Between a robot's deck and its beacon, a 60 mm square steel post with its cables needs a tapered cover, 100 a year. With heights from the floor and depths from the post's axis, the deck rises from about 498 mm at the rear to 516 at the front and is slightly crowned; the beacon's underside is at 703, and the beacon is fitted after the cover. A cut-out in the deck leaves 75 mm to each side and 71 mm ahead of the axis. M4 screws come forward through the post's front face, 30 mm ahead of the axis, at heights of 545 and 665. A removable flat plate, 3 mm thick, closes the back with six M3 screws, 38 mm to each side at 515, 601 and 688. The cover must go on from the front with the post standing, and bear a 100 N push.

The cover goes on from the front, so its back stays open: 64 mm between two rails, enough for the 60 mm post. It comes in some 20 mm high, because its lower back edge has to pass over the rising deck, and is then let down. With the beacon on there is no room for that. The rails take threaded inserts for the rear plate's six M3 screws.

Inside the front wall, a 4 mm rib carries two 12 mm square pads that reach back to the post. Each has an insert for an M4 screw, so no screw shows from the front and a push there goes straight into steel.

A push on the side does not. If only the pads held the cover, 100 N on a side wall, 50 mm behind the axis, would put 11 N m into the front wall, half of it on each side of the pads while the rear plate is on. That is about 20 MPa even if the wall's whole height shares it, more beside the pads, and the back would swing over 10 mm: too much for printed ABS. So each side wall has a 4 mm upright rib inside, 20 mm behind the axis, reaching in to 32 mm from the centre line, as far as the rails. The post still passes between the ribs, and takes a side push after 2 mm, when the back has swung 3 mm and the front wall has less than a third of that stress. The push then bends the side wall over the 30 mm behind the rib: 3 N m, or about 10 MPa if its whole height shares it. That runs along the printed layers, where ABS bears about 30.

The inturned back edges would need slides in a mould. At 100 a year I print the cover in ABS with a 3 mm wall and paint it. It prints upside down, because the top edge is flat while the foot follows the deck at a distance of 0.8 mm.

Outside it tapers from about 150 to 126 mm wide, with bevelled corners, and ends 0.5 mm under the beacon.

The part in build123d (millimetres):

```python
"""Mast cover."""

import math
from functools import cache
from typing import NamedTuple
from build123d import *

RIGHT = Vector(1, 0, 0)
FORE = Vector(0, 1, 0)
SIDES = (-1, 1)
FAR = 700  # beyond every face of the robot's body, though not of its mast
PITCH = {3: 0.5, 4: 0.7, 5: 0.8, 6: 1.0, 8: 1.25}
TAP_DRILL = {3: 2.5, 4: 3.3, 5: 4.2, 6: 5.0, 8: 6.8}
DRILL_POINT = 140
INSERT_LENGTH = {3: 6, 4: 8, 5: 8}


class Holes(NamedTuple):
    """Like holes that enter at the points `at` and run `along`. A tapped hole has its thread's d and depth."""
    at: list
    along: Vector
    d: float
    depth: float
    tap: bool = False
    blind: bool = False
    sink: float = 0
    ream: bool = False

    @property
    def drilled(self):
        return self.depth + (3 * PITCH[self.d] if self.tap and self.blind else 0)

    def seats(self, lift=0):
        return [seat(Vector(p) - self.along * lift, self.along) for p in self.at]


def for_inserts(at, along, m):
    return Holes(at, along, m + 1, INSERT_LENGTH[m] + 3)


def seat(point, along):
    """The place of a screw, or of a tool, that points along."""
    return Plane(point, z_dir=-Vector(along)).location


def upright(points, y):
    return [(x, y, z) for x, z in points]


def pairs(points):
    return [(s * p[0], *p[1:]) for p in points for s in SIDES]


def symmetric(half):
    return [*half, *((-p[0], *p[1:]) for p in half[::-1] if p[0])]


def outline(points, plane=Plane.XY):
    """A face through corners (u, v) or (u, v, radius)."""
    with BuildSketch(plane) as sketch:
        Polygon(*[p[:2] for p in points], align=None)
        for u, v, radius in [p for p in points if len(p) > 2]:
            fillet(sketch.vertices().sort_by_distance((u, v, 0))[0], radius)
    return sketch.sketch


def lathe(points):
    """Revolves a half section of (radius, z) about z."""
    revolve(outline(points, Plane.XZ), Axis.Z)


def block(xs, ys, zs, mode=Mode.ADD):
    with Locations((sum(xs) / 2, sum(ys) / 2, sum(zs) / 2)):
        Box(*(abs(b - a) for a, b in (xs, ys, zs)), mode=mode)


@cache
def drill_shape(d, depth, blind, drilled, tap, sink):
    r, core = d / 2, (TAP_DRILL[d] if tap else d) / 2
    mouth = [(sink / 2, 0), (r, r - sink / 2)] if sink else [(r, 0)]
    floor = [(core, -depth), (core, -drilled)] if drilled > depth else []
    with BuildPart() as tool:
        lathe([(0, 0), *mouth, (r, -depth), *floor, (0, -drilled - blind * core / math.tan(math.radians(DRILL_POINT / 2)))])
    return tool.part


def drill(*rows):
    add([at * drill_shape(h.d, h.depth, h.blind, h.drilled, h.tap, h.sink) for h in rows for at in h.seats()], mode=Mode.SUBTRACT)


WALL = 3  # of the formed and printed covers
PAN_Y, LIDAR_Y = -275, 95
CROWN = [(-440, 458, 13), (-395, 480, 15), (-345, 498, 19), (-280, 510, 24), (-215, 516, 27), (-60, 517, 34), (100, 508, 35), (200, 490, 32), (310, 450, 32)]
SHOULDER_X = 235
HUMP_Z, HUMP_TOP_R, HUMP_FOOT_R, HUMP_TAIL = 528, 75, 160, 0.8


def blend(rows, t):
    """The row at t on smooth curves through the given rows."""
    k = max(i for i in range(len(rows) - 1) if rows[i][0] <= t or i == 0)
    rates = [[(q - p) / (b[0] - a[0]) for p, q in zip(a, b)] for a, b in zip(rows, rows[1:])]
    slopes = [rates[0], *([(p + q) / 2 for p, q in zip(a, b)] for a, b in zip(rates, rates[1:])), rates[-1]]
    h = rows[k + 1][0] - rows[k][0]
    s = (t - rows[k][0]) / h
    return [(1 + 2 * s) * (1 - s) ** 2 * a + s * (1 - s) ** 2 * h * p + s * s * (3 - 2 * s) * b + s * s * (s - 1) * h * q
            for a, b, p, q in zip(rows[k], rows[k + 1], slopes[k], slopes[k + 1])]


def deck_z(x, y):
    _, z, fall = blend(CROWN, y)
    z -= fall * (x / SHOULDER_X) ** 2
    r = math.hypot(x, (y - LIDAR_Y) * (1 if y > LIDAR_Y else HUMP_TAIL))
    s = min(max((HUMP_FOOT_R - r) / (HUMP_FOOT_R - HUMP_TOP_R), 0), 1)
    return z + (HUMP_Z - z) * s * s * (3 - 2 * s)


def deck_normal(x, y):
    return Vector(deck_z(x - 1, y) - deck_z(x + 1, y), deck_z(x, y - 1) - deck_z(x, y + 1), 2).normalized()


@cache
def sky(inset=0):
    """All that lies above the deck's crown and the lidar's hump."""
    sections = []
    for y in range(CROWN[0][0], CROWN[-1][0] + 1, 25):
        crown = [Vector(x, y, deck_z(x, y) - inset / deck_normal(x, y).Z) for x in range(-300, 301, 25)]
        frame = [crown[-1], Vector(crown[-1].X, y, 2 * FAR), Vector(crown[0].X, y, 2 * FAR), crown[0]]
        sections.append(Face(Wire([Edge.make_spline(crown, parameters=list(range(len(crown)))), *map(Edge.make_line, frame, frame[1:])])))
    with BuildPart() as above:
        loft(sections)
    return above.part


POST_S = 60
MAST = [(490, 75, 71), (702.5, 63, 60)]  # z, half width, half depth
MAST_CORNER, MAST_GAP = 8, 0.8
MAST_SCREW_X, MAST_SCREW_ZS, COVER_SCREW_ZS = 38, (515, 601, 688), (545, 665)


def mast_section(z, inset):
    _, x, y = blend(MAST, z)
    x, y, c = x - inset, y - inset, MAST_CORNER - 0.6 * inset
    return outline(symmetric([(x - c, -y), (x, c - y, 3), (x, y - c, 3), (x - c, y, 3)]), Plane.XY.offset(z))


MAST_BACK = Plane((0, -MAST[0][2], MAST[0][0]), RIGHT, (0, MAST[0][0] - MAST[1][0], MAST[0][2] - MAST[1][2]))  # the rear plate's outer face
MAST_PLATE_SCREWS = pairs([(MAST_SCREW_X, z - MAST[0][0]) for z in MAST_SCREW_ZS])
MAST_INSERTS = for_inserts([MAST_BACK.from_local_coords((*p, -WALL)) for p in MAST_PLATE_SCREWS], -MAST_BACK.z_dir, 3)
COVER_INSERTS = for_inserts(upright([(0, z) for z in COVER_SCREW_ZS], POST_S / 2), FORE, 4)


def lift(z):
    return Pos(0, 0, z)


(low, *_), (high, *_) = MAST
with BuildPart() as cover:
    loft([mast_section(z, 0) for z in (low, high)])
    split(bisect_by=MAST_BACK.offset(-WALL), keep=Keep.BOTTOM)
    with BuildPart(mode=Mode.SUBTRACT):  # the room inside, less the two screw rails, the front rib and the side ribs
        loft([mast_section(z, WALL) for z in (low, high)])
        split(bisect_by=MAST_BACK.offset(-2 * WALL), keep=Keep.BOTTOM)
        with Locations(MAST_BACK):
            for x, _ in MAST_PLATE_SCREWS[:2]:
                block((x - 6, x + 6), (-FAR, FAR), (-15, 0), Mode.SUBTRACT)
        block((-2, 2), (POST_S / 2, FAR), (COVER_SCREW_ZS[0], high), Mode.SUBTRACT)
        block((-FAR, FAR), (-22, -18), (0, 2 * FAR), Mode.SUBTRACT)  # both side ribs, which the post's way in parts below
        for z in COVER_SCREW_ZS:
            block((-6, 6), (POST_S / 2, FAR), (z - 6, z + 6), Mode.SUBTRACT)
    block((6 - MAST_SCREW_X, MAST_SCREW_X - 6), (-FAR, 0), (0, 2 * FAR), Mode.SUBTRACT)
    add(sky(0).moved(Pos(0, -PAN_Y, MAST_GAP)), mode=Mode.INTERSECT, clean=False)
    drill(MAST_INSERTS, COVER_INSERTS)

result = cover.part
```
